A belt conveyor's carrying roller turns on two 6204 ball bearings (20 × 47 × 14 mm) about a shaft that stands still. We need 5,100 of these shafts a year. Measured from the roller's middle, each bearing's inner face lies at 281 mm against a floor in the roller's end cup, which stops its outer ring from moving inward. The shaft has to keep the roller from sliding endways. At each end it drops into a slot 14.5 mm wide, open at the top, in a 3 mm wall. That wall leans: its inner face is 310.6 mm from the middle at the top of the slot and 314 mm at the floor, 10 mm below the shaft's axis. The roller carries 300 N, outdoors.

The bearings set the diameter at 20 mm. Strength doesn't: 150 N at 28 mm from the support gives 4.2 N m, or about 5 MPa. I turn it from C45 bar of that size, so only the ends need work. Bare C45 rusts outdoors, so the turned and milled shaft is zinc-plated, about 8 µm thick; the seats' size below is measured over the zinc.

There is no shoulder. The seats are 19.98 mm, and a circlip groove 19 mm in diameter starts at 295.2 mm, 0.2 mm outside each bearing. Each bearing thus takes thrust one way, between cup floor and circlip, and goes on from its own end once the shaft is in the roller.

The shaft is 640 mm long. Two flats 14 mm apart are milled on the last 10 mm of each end; they drop into the slot and stop rotation. The shoulders they leave, at 310 mm, stand just inside the walls and locate the shaft endways. The height stays 20 mm there, so the round underside rests on the slot's floor.

The model, in FreeCAD:

```python
"""Idler shaft."""

import FreeCAD as App
import Part
from FreeCAD import Vector

SIDES = (1, -1)
SLIP = 0.02  # off a shaft that slides into a ring or hub
IDLER_L = 616
CUP_DEPTH = 24
CUP_RECESS = 3
IDLER_END = IDLER_L / 2 - CUP_RECESS
IDLER_BEARING_X = IDLER_END - CUP_DEPTH
IDLER_SHAFT_D, IDLER_SEAT_SPARE, IDLER_FLOAT = 20, 2, 0.2
FLATS = 14
FLAT_L = 10
CARRY_SHAFT_END = 320
B6204 = (20, 47, 14)
CLIP_GROOVE_W = 1.3
CLIP_GROOVE = {20: 19, 25: 23.9}


def revolved(profile):
    """A turned body about z from its (radius, z) outline."""
    points = [Vector(0, r, z) for r, z in profile]
    face = Part.Face(Part.makePolygon(points + points[:1]))
    return face.revolve(Vector(0, 0, 0), Vector(0, 0, 1), 360)


def both_ends(half):
    """Completes an outline that is given from z = 0 outward."""
    return half + [(r, -z) for r, z in reversed(half)]


def clip_groove(d, z):
    """The corners of a DIN 471 groove that starts at z, for a turned outline."""
    r, floor = (d - SLIP) / 2, CLIP_GROOVE[d] / 2
    return [(r, z), (floor, z), (floor, z + CLIP_GROOVE_W), (r, z + CLIP_GROOVE_W)]


IDLER_GROOVE_X = IDLER_BEARING_X + B6204[2] + IDLER_FLOAT


def idler_shaft(end):  # shaft seat 6204, with no shoulder: each bearing takes the thrust one way, from its cup's floor to the circlip
    r, seat = (B6204[0] - SLIP) / 2, IDLER_BEARING_X - IDLER_SEAT_SPARE
    return revolved(both_ends([(IDLER_SHAFT_D / 2, seat), (r, IDLER_BEARING_X), *clip_groove(B6204[0], IDLER_GROOVE_X), (r, end - 1), (r - 1, end), (0, end)]))


bar = idler_shaft(CARRY_SHAFT_END)
for s in SIDES:
    for e in SIDES:
        corner = Vector(-B6204[0], s * FLATS - FLATS / 2, e * CARRY_SHAFT_END - FLAT_L)
        bar = bar.cut(Part.makeBox(2 * B6204[0], FLATS, 2 * FLAT_L, corner))

result = bar
Part.show(result)
```
